Our gripper is built between two flat cheeks and rolls on a servo's shaft. The palm ties shaft and cheeks together.

Datum: the shaft's axis, with z = 0 lying 0.5 mm beyond the end of a slip ring on the servo's side. The shaft is 10 mm in diameter and ends at z = 8; it can be ordered with any flat or cross hole. The cheeks' inner faces lie 42 mm apart, symmetrically about the axis. They are 34 mm wide, and each has two holes for M3 screws at z = 4, 18 mm apart. The gripper's own servo begins at z = 9.5.

A 3 mm cable comes out of the slip ring's turning part, which is 20 mm in diameter, and has to get through to the gripper. There it runs straight into the near end of the gripper's servo, 8 mm from the axis toward the cheek that carries this servo.

Roll torque peaks at 3.5 Nm. A knock can bend the joint with up to 6 Nm before a clutch gives way. There must be no play. The robot works outdoors in the wet. 20 a year.

A plain block does this: 42 x 34 x 8 mm, milled from 6061 flat bar and painted. Its 42 mm length spaces the cheeks, and its 8 mm thickness ends flush with the shaft, 1.5 mm short of the gripper's servo.

I pin the shaft and also bond it in its bore, which takes up the last play. A 4 mm hole, reamed through the full 34 mm width in one pass, crosses the 10 mm bore at mid-thickness. At 3.5 Nm each side of the pin carries 3.5 / 0.010 = 350 N, or 28 MPa in shear. The hole is 0.03 mm under size, so the pin stays in by its press fit.

The cable passes through a 3.4 mm hole, 8 mm from the axis. That keeps it within the slip ring's 20 mm turning part and just clear of the bore. Each end face has two M3 threads, 6 mm deep, for the cheeks.

CAD program (CadQuery, mm):

```python
"""Palm."""

import cadquery as cq

PITCHES = {2.5: 0.45, 3: 0.5, 4: 0.7, 5: 0.8, 6: 1, 8: 1.25, 12: 1.5, 16: 1.5}
CLEAR = {2.5: 2.9, 3: 3.4, 4: 4.5, 5: 5.5, 6: 6.6, 8: 9}
PRESS = 0.03
ROLL_SHAFT_D = 10
ROLL_PIN = (4, 30)
PALM_X, PALM_L, PALM_W, PALM_T, PALM_SCREW, PALM_LEAD = 11, 8, 34, 42, 9, 8


def holes(body, face, spots, diameter, depth=None):
    """Round holes drilled in from a face; without a depth they go through."""
    return body.faces(face).workplane(origin=(0, 0, 0)).pushPoints(spots).hole(diameter, depth)


def blind_threads(body, face, spots, size, depth):
    """Tapped holes, drilled three pitches deeper than the thread."""
    body = holes(body, face, spots, size, depth)
    return holes(body, face, spots, size - PITCHES[size], depth + 3 * PITCHES[size])


PALM_SCREWS = [(PALM_X + PALM_L / 2, -PALM_SCREW), (PALM_X + PALM_L / 2, PALM_SCREW)]


def make_palm():
    """It is pinned on the roll servo's shaft; z = 0 faces the slip ring."""
    palm = cq.Workplane("XY").box(PALM_T, PALM_W, PALM_L, centered=(True, True, False))
    palm = holes(palm, ">Z", [(0, 0)], ROLL_SHAFT_D)
    palm = holes(palm, ">Z", [(PALM_LEAD, 0)], CLEAR[3])  # the gripper's lead
    palm = holes(palm, "<Y", [(0, PALM_L / 2)], ROLL_PIN[0] - PRESS)
    for face in (">X", "<X"):
        palm = blind_threads(palm, face, [(v, u - PALM_X) for u, v in PALM_SCREWS], 3, 6)
    return palm


result = make_palm()
```
